Under each buoy a hydrophone hangs inside a light open cage. We need the member that ties the cage together and also fastens it to the buoy; 20 a year.

Take the middle of the lowest hoop as datum. Three hoops of 4.5 mm wire, with a mean radius of 47 mm, lie at heights 0, 67 and 134 mm. Your part is welded to the outside of all three on two opposite sides. It also closes the bottom, where the hydrophone's nose reaches 16 mm below the datum. A second closing member crosses underneath.

On one side, two straps 20 mm wide hold the part to a flat steel bar. They are centred at heights 99 and 151 mm.

Cage, zinc and hydrophone weigh about 0.4 kg, and a mooring snatch jerks them along the bar at 47 m/s². The cage must let sound through and stand sea water.

Sound should meet as little metal as possible, so this is one piece of 4.5 mm 316 wire, bent into a U.

The U has a centre-line radius of 51.5 mm. That is the hoops' 47 mm plus one wire, so both legs lie against the hoops' outsides, ready to weld. The half-round bottom passes well below the hydrophone's nose.

The short leg ends at 138.5 mm, just past the top hoop. The other runs on to 178.5 mm, because the upper strap reaches 161 mm and needs wire beyond it to keep it from slipping off.

In a snatch the cage pulls with 0.4 kg × 47 = 19 N, about 51.5 mm to the side of the strapped leg. One wire alone would see about 109 MPa, roughly half its yield. A hard knock on deck will still bend it.

Both ends are chamfered by 0.5 mm, so they don't cut straps or fingers.

The part in CadQuery (millimetres):

```python
"""Cage stem."""

import cadquery as cq

WIRE_D = 4.5
WIRE_EDGE = 0.5
HOOP_R = 47
HOOP_PITCH = 67
HOOPS = 3
STEM_L = 40
BOW_R = HOOP_R + WIRE_D
BOW_LEG = (HOOPS - 1) * HOOP_PITCH + WIRE_D
first_leg = BOW_LEG + STEM_L
second_leg = BOW_LEG

path = (
    cq.Workplane("XZ")
    .moveTo(BOW_R, first_leg)
    .lineTo(BOW_R, 0)
    .threePointArc((0, -BOW_R), (-BOW_R, 0))
    .lineTo(-BOW_R, second_leg)
)

result = (
    cq.Workplane("XY", origin=(BOW_R, 0, first_leg))
    .circle(WIRE_D / 2)
    .sweep(path)
    .faces("%PLANE")
    .edges()
    .chamfer(WIRE_EDGE)
)
```
